Inside a crawler's hull, loose leads run close to a row of turning gears, and this piece must keep them apart. Heights are from the top of the gear rail, widths from the hull's centre plane. The gears fill 31 to 39 mm in width, and their tops reach 19.5 mm over a length of 280 mm. The hull's wall is at 41 mm and the lid's ledge 22.5 mm up. Two circuit boards lie beside the gears, from 16 to 132 mm either side of mid-length. Their edges are at 30 mm and their top faces 9.6 mm up. Each board is held by M3 screws 26 mm from the centre plane, at 21 and 101 mm from mid-length, and these may be shared. The leads run over the boards and come up between and behind them; the thinnest are 0.8 mm thick. The only load is a lead's push. The hull is dry and gas-filled, and 400 are needed a year.

Between the gear tops and the lid there are only 3 mm, and 1 mm between boards and gears, so this must be thin sheet. I use 0.5 mm 304, laser cut and bent.

The wall's outer face stands at 30.1 mm, 0.9 mm from the gears. At the top it bends outward into a roof that passes 1.3 mm over the gears and 1.2 mm under the lid. At 336 mm long it runs 28 mm past the 280 mm of high gears at each end.

The wall would foul the boards' edges, so it is cut away round them, with 0.5 mm to spare above them. Elsewhere it reaches down to 0.5 mm above the rail. Four tabs, 7 mm wide, bend the other way and lie on the boards under their own M3 screws, so the guard needs no fixings of its own and lifts off with the screws that free the boards.

These gaps are small because a 0.8 mm lead would slip to the gears through 1.5 mm round the boards, or through 1 mm above the rail. The boards' corners are rounded to 2 mm, so a wall that stops 0.5 mm short of their ends would leave 0.97 mm at the corners, again too much. I cut it flush with the ends, which leaves 0.56 mm. Each tab's bend takes up the first 1 mm above the board, so a slit 0.5 mm wide runs up each side of every tab, to 1.5 mm above the board, and the tab bends without pulling on the wall.

Under the boards there is no wall, so a lead that comes up between or behind them can still stray to the gears through the 8 mm between board and rail. A strip of soft open-cell foam, 10 mm high, must close this space: glued down under each board's long edge before the board goes in, from wall to wall, and cut round the posts. The rail ends 118.5 mm from mid-length, so behind the boards the wall has nothing under it, and a lead can stray beneath it to the end gears. The leads there must be tied clear of them. The model below lacks the foam.

The part in CadQuery (millimetres):

```python
"""Gear guard. Walls the gear train off from the looms; its tabs lie under the boards' screws.

x runs from mid-length, y from the hull's centre plane and z from the floor under the wheels; the gear rail's top is at z = 118.
"""

import cadquery as cq

CLEARANCE = {1.6: 1.8, 2: 2.4, 2.5: 2.9, 3: 3.4, 4: 4.5}  # ISO 273 medium
SIDES = (-1, 1)  # front board, rear board; the crawler faces -x
ROOM_W = 82
RIB_Z = 84
RAIL_H = 34
RAIL_Y = 26
RAIL_POSTS = (-101, -21, 21, 101)
POST_H = 8
BOARD_T = 1.6
BOARD_L = 116
BOARD_X = 74
BOARD_Z = RIB_Z + RAIL_H + POST_H
GUARD_L, GUARD_T, GUARD_Y, GUARD_EDGE, GUARD_TOP = 336, 0.5, 29.6, 40.3, 139.3  # GUARD_Y: the inner face of its wall
GUARD_TAB_W, GUARD_GAP, GUARD_SLIT_H = 7, 0.5, 1.5  # GUARD_GAP: above boards and rail, and beside the tabs; GUARD_SLIT_H: from the boards' tops
GUARD_SKIRT_Z = RIB_Z + RAIL_H + GUARD_GAP


def bend(y, z):
    """Selects the edge along x that is nearest to (y, z)."""
    return cq.selectors.NearestToPointSelector((0, y, z))


foot, outer = BOARD_Z + BOARD_T, GUARD_Y + GUARD_T

hood = (
    cq.Workplane("YZ")
    .polyline([(GUARD_Y, GUARD_SKIRT_Z), (outer, GUARD_SKIRT_Z), (outer, GUARD_TOP - GUARD_T), (GUARD_EDGE, GUARD_TOP - GUARD_T),
               (GUARD_EDGE, GUARD_TOP), (GUARD_Y, GUARD_TOP)])
    .close()
    .extrude(GUARD_L / 2, both=True)
    .edges("|X").edges(bend(GUARD_Y, GUARD_TOP)).fillet(2 * GUARD_T)
    .edges("|X").edges(bend(outer, GUARD_TOP - GUARD_T)).fillet(GUARD_T)
)

# flush with the boards' ends, whose round corners give the room
boards = (
    cq.Workplane("XY", origin=(0, 0, GUARD_SKIRT_Z))
    .pushPoints([(e * BOARD_X, 0) for e in SIDES])
    .rect(BOARD_L, ROOM_W)
    .extrude(foot + GUARD_GAP - GUARD_SKIRT_Z)
)

# slits, so that the tabs can be bent
slits = (
    cq.Workplane("XY", origin=(0, 0, foot))
    .pushPoints([(x, 0) for x in RAIL_POSTS])
    .rect(GUARD_TAB_W + 2 * GUARD_GAP, ROOM_W)
    .extrude(GUARD_SLIT_H)
)

guard = hood.cut(boards).cut(slits)

tip = (
    cq.Workplane("XY", origin=(0, RAIL_Y, foot))
    .moveTo(-GUARD_TAB_W / 2, 0)
    .threePointArc((0, -GUARD_TAB_W / 2), (GUARD_TAB_W / 2, 0))
    .close()
    .extrude(GUARD_T)
)
screw = cq.Workplane("XY", origin=(0, RAIL_Y, foot)).circle(CLEARANCE[3] / 2).extrude(GUARD_T)
tab = (
    cq.Workplane("YZ")
    .polyline([(RAIL_Y, foot), (outer, foot), (outer, foot + GUARD_SLIT_H), (GUARD_Y, foot + GUARD_SLIT_H),
               (GUARD_Y, foot + GUARD_T), (RAIL_Y, foot + GUARD_T)])
    .close()
    .extrude(GUARD_TAB_W / 2, both=True)
    .edges("|X").edges(bend(outer, foot)).fillet(2 * GUARD_T)
    .edges("|X").edges(bend(GUARD_Y, foot + GUARD_T)).fillet(GUARD_T)
    .union(tip)
    .cut(screw)
)

for x in RAIL_POSTS:
    guard = guard.union(tab.translate((x, 0, 0)))

result = guard
```
